Please design the first length of the right-hand side frame of a skid conveyor's docking bed. Measure y from the bed's open end, z from the floor, x outward from the frame's outer face.

- It runs from y 0 to 450, where it is welded to the next length and a leg stands, 60 deep inward and topping out at z 282.
- A deck lies on it at z 482. The deck's edge is at x 30, with an M5 screw at x 19, y 60.
- A roller shaft is held by an M12 bolt at y 230, z 437.5, and must shift 7 each way to tighten a belt. It loads the frame with 3.7 kN.
- End fittings take M12 bolts at (y, z) 40, 445; 40, 395; 108, 395; 108, 355; 108, 315.
- A sensor shelf takes M8 bolts at y 340 and 390, z 412.

Dry hall, painted. Twenty a year.

The deck overhangs outward and the leg stands inward, so the section is a Z: a 30 lip on top, flush with the deck's edge, a web 200 deep, and a 60 flange that covers the leg.

It is S235 sheet of 4.76, laser-cut with all web holes in the flat, then folded with 5 mm inner radii. Twenty pieces a year would not repay a rolled section's tooling.

The roller hangs 220 beyond the leg's middle: 3.7 kN × 220 mm = 0.81 kN·m. The web alone has 31,700 mm³, so it sees 26 MPa.

The shaft's hole is a slot 13.5 high with 14 of travel. The M12 and M8 holes have normal clearance, 13.5 and 9. The deck screw's hole is tapped M5 straight into the lip, so no loose nut is needed.

The part in CadQuery (millimetres):

```python
"""Nose frame right."""

import cadquery as cq

WALL = 4.76
BEND_R = 5
CLEAR = {4: 4.5, 5: 5.5, 6: 6.6, 8: 9, 10: 11, 12: 13.5, 14: 16, 16: 17.5, 22: 22.5}
CARRY_Z = 500
PITCH = 600
DOCK_L = 2800
END_GAP = 170
DOCK_AXLES = [DOCK_L - END_GAP - PITCH * k for k in range(4, -1, -1)]
WEB_X = 570
FRAME_TOP = 482
FRAME_H = 200
FLANGE_W = 60
DOCK_LIP = 30
NOSE_L = 450
TENSION = 14  # travel of an axle in its slot
SCREW_X = 589
WHEEL_D = 125
AXLE_Z = CARRY_Z - WHEEL_D / 2
DECK_SCREW = 60
PAD_SENSOR_Y = 365
PAD_BOLT_Y = 25
PAD_BOLT_Z = 412
END_BOLTS = [(40, 445), (40, 395)] + [(108, z) for z in (395, 355, 315)]
SIDES = (-1, 1)


def bend_edges(*corners):
    """The long edges of the section at two corners, given as (x, z)."""
    a, b = [cq.selectors.NearestToPointSelector((x, NOSE_L / 2, z)) for x, z in corners]
    return a + b


# A right-hand section: the web's outer face on x = 0, the top on z = 0.
section = [
    (DOCK_LIP, 0),
    (-WALL, 0),
    (-WALL, WALL - FRAME_H),
    (-FLANGE_W, WALL - FRAME_H),
    (-FLANGE_W, -FRAME_H),
    (0, -FRAME_H),
    (0, -WALL),
    (DOCK_LIP, -WALL),
]
frame = (
    cq.Workplane("XZ")
    .polyline(section)
    .close()
    .extrude(-NOSE_L)
    .edges(bend_edges((0, -WALL), (-WALL, WALL - FRAME_H)))
    .fillet(BEND_R)
    .edges(bend_edges((-WALL, 0), (0, -FRAME_H)))
    .fillet(BEND_R + WALL)
)

end_bolts = [(y, z - FRAME_TOP) for y, z in END_BOLTS]
pad_bolts = [(PAD_SENSOR_Y + k * PAD_BOLT_Y, PAD_BOLT_Z - FRAME_TOP) for k in SIDES]

result = (
    frame
    # axle slot and bolt holes in the web
    .copyWorkplane(cq.Workplane("YZ"))
    .pushPoints([(DOCK_AXLES[0], AXLE_Z - FRAME_TOP)])
    .slot2D(TENSION + CLEAR[12], CLEAR[12])
    .cutBlind(-WALL)
    .copyWorkplane(cq.Workplane("YZ"))
    .pushPoints(end_bolts)
    .circle(CLEAR[12] / 2)
    .cutBlind(-WALL)
    .copyWorkplane(cq.Workplane("YZ"))
    .pushPoints(pad_bolts)
    .circle(CLEAR[8] / 2)
    .cutBlind(-WALL)
    # deck screw in the lip
    .copyWorkplane(cq.Workplane("XY"))
    .pushPoints([(SCREW_X - WEB_X, DECK_SCREW)])
    .circle(5 / 2)
    .cutBlind(-WALL)
)
```
